This is the rear wall of a battery box. A 12 kg pack is lowered into the box from above, and a latch through this wall keeps it down when the robot crosses a threshold.

The wall stands on the belly plate, between two side walls 168 mm apart. Measured from the middle of its foot, it carries:
- two guide pads for the pack, each with M3 screws at heights 48 and 134, at x = -62 and +62;
- the latch, a plunger with an M12 x 1.5 thread, at x = 0, height 212, in a 19 mm square weld nut on the rear face;
- on the right-hand box only, a scanner bracket on the rear face, with M3 screws at x = -60 and -41, height 195.

The pack's top is at 243; stay below it. The pack slides past the upper edge by hand. We make 150 robots a year with two boxes each.

A flat wall with one folded edge does this, so it is 3 mm S235, laser cut and bent once, and welded in on three sides. It is 168 mm wide and 241 mm high, 2 mm under the pack's top.

The upper edge turns to the rear, 13 mm past the outer face. That stiffens the wall's free upper edge, close above the latch. It also gives the pack a bend of 6 mm radius to slide over instead of a cut edge.

The M3 screws are threaded straight into the sheet; 3 mm gives six turns, enough for pads and a light scanner. The latch's M12 thread needs more depth, so it runs in the weld nut, and the wall has only a 13.5 mm clearance hole there.

Both backs get the two bracket threads, although only the right one uses them. That keeps it to one part.

The model, in FreeCAD:

```python
"""Box back.

x = 0 is the wall's middle, y runs to the rear and z is up. The foot stands at z = 52, so heights here are 52 more than from the foot; the outer face is at y = 138."""

import math

import FreeCAD as App
import Part
from FreeCAD import Vector

HALF_WIDTH = 300
BELLY_TOP = 52
WALL_T = 3
BAY_NARROW = 126
BOX_REAR = 138
BOX_BACK_TOP = 293
BOX_BACK_LIP = 16
BOX_INSIDE, BOX_OUTSIDE = BAY_NARROW + WALL_T, HALF_WIDTH - WALL_T
BOX_X = (BOX_INSIDE + BOX_OUTSIDE) / 2
CLEAR = {2.5: 2.9, 3: 3.4, 4: 4.5, 5: 5.5, 6: 6.6, 8: 9, 12: 13.5}  # ISO 273 medium
LATCH_Z = 264
PAD_X = 62
PAD_SCREW_ZS = (100, 186)
SHELF_OUT = -281
SHELF_STRAP = 35
SHELF_TAB_X, SHELF_TAB_Z = (SHELF_OUT + 8, SHELF_OUT + SHELF_STRAP - 8), 247


def folded(x, t):
    """The section of the bent sheet, as a face across x."""
    front, lip_end = BOX_REAR - t, BOX_REAR - t + BOX_BACK_LIP
    bend_y, bend_z = front + 2 * t, BOX_BACK_TOP - 2 * t  # the bend's centre

    def at(y, z):
        return Vector(x, y, z)

    def bend(r):
        d = r * math.sqrt(0.5)
        return Part.Arc(at(bend_y - r, bend_z), at(bend_y - d, bend_z + d), at(bend_y, bend_z + r)).toShape()

    edges = [
        Part.makeLine(at(front, BELLY_TOP), at(front, bend_z)),
        bend(2 * t),
        Part.makeLine(at(bend_y, BOX_BACK_TOP), at(lip_end, BOX_BACK_TOP)),
        Part.makeLine(at(lip_end, BOX_BACK_TOP), at(lip_end, BOX_BACK_TOP - t)),
        Part.makeLine(at(lip_end, BOX_BACK_TOP - t), at(bend_y, BOX_BACK_TOP - t)),
        bend(t),
        Part.makeLine(at(BOX_REAR, bend_z), at(BOX_REAR, BELLY_TOP)),
        Part.makeLine(at(BOX_REAR, BELLY_TOP), at(front, BELLY_TOP)),
    ]
    return Part.Face(Part.Wire(edges))


def pegs(points, d, low, high):
    """Cylinders along y; points are (x, z)."""
    return [Part.makeCylinder(d / 2, high - low, Vector(x, low, z), Vector(0, 1, 0)) for x, z in points]


PAD_SCREWS = [(i * PAD_X, z) for i in (-1, 1) for z in PAD_SCREW_ZS]  # about the middle of a box
BOX_BACK_SCREWS = PAD_SCREWS + [(x + BOX_X, SHELF_TAB_Z) for x in SHELF_TAB_X]

half = (BOX_OUTSIDE - BOX_INSIDE) / 2
back = folded(-half, WALL_T).extrude(Vector(2 * half, 0, 0))
holes = pegs(BOX_BACK_SCREWS, 3, BOX_REAR - WALL_T, BOX_REAR)
holes += pegs([(0, LATCH_Z)], CLEAR[12], BOX_REAR - WALL_T, BOX_REAR)
back = back.cut(holes)

result = back
Part.show(result)
```
